A canister on an underwater vehicle's deck joins the tether to the wiring. Two identical supports, 68 mm apart, hold it level.

- Datum: the canister's axis. Its body is anodised aluminium, 56 mm across.
- A collar on the canister, 63 mm across, bears endwise on one support.
- The deck is 53 mm below the axis, with M6 threaded inserts 43 mm to either side. Each screw has a 12 mm washer and is driven from above.
- Load: about 1 kg of canister. The tether is slack here, so its pull doesn't arrive.
- The canister must turn to line up its plugs without unscrewing the supports.
- Sea water to 500 m. 40 a year are needed.

To let the canister turn while the feet stay screwed down, each support is a slit collar on a foot. One M5 screw across two lugs closes the 5 mm slit; slackened, it lets the canister turn. The canister's own collar is caught between the two supports, so it leaves the deck together with them.

Acetal flexes enough to close, grips the anodised body without marking it and doesn't corrode. The profile is the same all through, so it is milled from sheet to 18 mm thick, with 4.5 mm inside corners for the cutter.

The bore is 56.1 mm and the wall 7 mm, which makes the collar 70 mm across. The canister's 63 mm shoulder therefore lands fully on its face. The deck screws' washers begin 37 mm from the axis, 2 mm outside the collar, so a key reaches them straight from above. The slit points up, where its screw can be reached too. The foot is 106 mm wide and 12 mm thick.

The part in CadQuery (millimetres):

```python
"""Termination stand. The origin is on the canister's axis; z runs along it towards the bow, and y points up from the deck."""

import cadquery as cq

CLEAR = {3: 3.4, 4: 4.5, 5: 5.5, 6: 6.6, 8: 9}
SLIP = 0.1  # play of the clamp before it is drawn shut
SLIT, PINCH_LUG, PINCH_REACH = 5, 10, 16  # slit collars: gap, thickness and height of the two lugs
TUBE = 22
Z_LOW = 66
PLATE_T = Z_LOW - TUBE / 2
BODY_D = 56
POD_CLAMP_T = 18
POD_CLAMP_WALL = 7
STAND_WAIST = 44
STAND_TOE = 10
STAND_FOOT_T = 12
TETHER_Z = 108
TETHER_STAND_SCREWS = 86
SIDES = (-1, 1)  # starboard, port

bore = BODY_D
outside = bore + 2 * POD_CLAMP_WALL
floor = PLATE_T - TETHER_Z
screws = TETHER_STAND_SCREWS
foot_top = floor + STAND_FOOT_T
lug_top = outside / 2 + PINCH_REACH
lug_width = SLIT + 2 * PINCH_LUG

# local x points up, along the slit
slit_plane = cq.Plane(origin=(0, 0, 0), xDir=(0, 1, 0), normal=(0, 0, 1))

toe = screws / 2 + STAND_TOE
foot = (
    cq.Workplane("XY")
    .polyline([
        (toe, floor), (toe, foot_top), (STAND_WAIST / 2, foot_top), (STAND_WAIST / 2, 0),
        (-STAND_WAIST / 2, 0), (-STAND_WAIST / 2, foot_top), (-toe, foot_top), (-toe, floor),
    ])
    .close()
    .extrude(POD_CLAMP_T / 2, both=True)
    .edges("|Z and (<X or >X)").edges(">Y").fillet(3)
)

# A slit collar with its two pinch lugs, grown on to the foot
collar = cq.Workplane(slit_plane).circle(outside / 2).extrude(POD_CLAMP_T / 2, both=True)
lugs = cq.Workplane(slit_plane).box(lug_top, lug_width, POD_CLAMP_T, centered=(False, True, True))
inside_corners = cq.selectors.BoxSelector(
    (-STAND_WAIST / 2 - 1, foot_top - 1, -1), (STAND_WAIST / 2 + 1, outside / 2 - 1, 1)
)
post = foot.union(collar).union(lugs).edges("|Z").edges(inside_corners).fillet(4.5)

opening = (
    cq.Workplane(slit_plane)
    .circle((bore + SLIP) / 2)
    .extrude(POD_CLAMP_T, both=True)
    .union(cq.Workplane(slit_plane).box(lug_top + 1, SLIT, 2 * POD_CLAMP_T, centered=(False, True, True)))
)
post = post.cut(opening)

foot_holes = (
    cq.Workplane("XZ", origin=(0, floor, 0))
    .pushPoints([(s * screws / 2, 0) for s in SIDES])
    .circle(CLEAR[6] / 2)
    .extrude(-STAND_FOOT_T)
)

# Where the head of the collar's pinch screw bears
pinch = cq.Workplane("YZ", origin=(-lug_width / 2, lug_top - 6, 0))
post = (
    post.cut(foot_holes)
    .cut(pinch.circle(CLEAR[5] / 2).extrude(PINCH_LUG + 1))
    .cut(pinch.circle(5 / 2).extrude(lug_width))
)

result = post
```
